Each of a drone's two flaps is a formed, cambered plastic shell that is open underneath, and a flat piece must close it and carry one half of a fabric hinge strip along its front edge. The flap fills a gap in the wing from 36 to 325 mm out from the centre line, behind a hinge line swept 4.5 degrees, and is about 33 mm deep at the inner end and 29 at the outer. Beyond its outer end comes the aileron, which begins at 325.6 mm. A control horn 1.5 mm thick passes through at 190 mm, from 6.5 to 18 mm behind the hinge; air presses with up to 414 Pa, and 200 pieces are needed a year for left and right together.

Closing the shell turns it into a box that resists twist, and for that the piece can be very thin. The air's whole force is 414 Pa × 288 × 32 mm = 3.8 N. I use 0.4 mm polycarbonate, which bonds well to a plastic shell, and cut it flat by laser.

The sheet is 287.8 mm long, which leaves 0.6 mm to the wing at the inner end and 1.2 mm to the aileron at the outer. Its front edge is straight and stands 0.4 mm behind the hinge line, so the strip can flex. The rear edge follows the wing's trailing edge.

The slot for the horn is 12.9 x 2.1 mm, 0.3 mm clear on each flank for glue. Having no bends and no handed features, the same blank turned over fits the other wing.

CAD program (build123d, mm):

```python
"""Flap sheet. X runs aft from the wing's leading edge at the centre line, Y out along the span; Z = 0 is the middle of the sheet's thickness."""

import math
from typing import NamedTuple
from build123d import *

SKIN = 0.4
STRIP = 1.5


class Panel(NamedTuple):
    """A lifting surface: two raked edges that curve in to the tip, and a section with one flat rear face."""

    span: float
    root: float
    chord: float
    sweep: float  # slope of the leading edge
    nose_round: float  # how far it curves back by the tip
    rake: float  # slope of the trailing edge
    tail_round: float  # how far it curves forward by the tip
    crown: float  # height of the cambered side
    bulge: float  # depth of the other side, under the nose
    extra: float  # how much thicker the cambered skin is, inward
    bead: float  # depth of the resin that backs the seam of the leading edge


WING = Panel(900, 0.2, 202, 0.1, 92, 0.085, 87, 0.16, 0.12, 0.1, 4)
TIP_ANGLE = 88
FLAP = (WING, 36, 325, 194, 4.5)
HINGE_GAP = 0.4
END_GAP = 0.6
LINK_Y = (190, 385)
HORN_FOOT = (6.5, 18)


def tan(degrees):
    return math.tan(math.radians(degrees))


def cos(degrees):
    return math.cos(math.radians(degrees))


def steps(start, end, count):
    return [start + (end - start) * k / count for k in range(count + 1)]


def curve(points):
    return Edge.make_spline([Vector(p) for p in points], parameters=list(range(len(points))))


def closed(*runs):
    """A face bounded by smooth runs of points and by single corners, joined by straight lines."""
    edges = [curve(run) for run in runs if len(run) > 1]
    edges += [Edge.make_line(a[-1], b[0]) for a, b in zip(runs, runs[1:] + runs[:1])]
    return Face(Wire(edges))


def planform(p, y):
    """x of the leading and the trailing edge."""
    turn = 1 - math.sqrt(1 - (y / p.span * cos(90 - TIP_ANGLE)) ** 2)
    return p.sweep * y + p.nose_round * turn, p.chord + p.rake * y - p.tail_round * turn


def hinge_x(control, y):
    _, _, outer, x, sweep = control
    return x - (outer - y) * tan(sweep)


def control_ends(control):
    return control[1] + END_GAP, control[2] - END_GAP


def hinge_place(control, y, side=1):
    """The frame of a linkage or hinge strip in its panel: on the hinge line, with y along it."""
    return Location((hinge_x(control, y), side * y, 0), (0, 0, -side * control[4]))


control = FLAP
link_y = LINK_Y[0]

ys = steps(*control_ends(control), 8)
with BuildPart() as sheet:
    with BuildSketch():
        add(closed([(planform(control[0], y)[1], y) for y in ys], *[[(hinge_x(control, y) + HINGE_GAP, y)] for y in (ys[-1], ys[0])]))
        if link_y:
            with Locations(hinge_place(control, link_y) * Pos(sum(HORN_FOOT) / 2, 0)):
                Rectangle(HORN_FOOT[1] - HORN_FOOT[0] + 1.4, STRIP + 0.6, mode=Mode.SUBTRACT)
    extrude(amount=SKIN / 2, both=True)

result = sheet.part
```
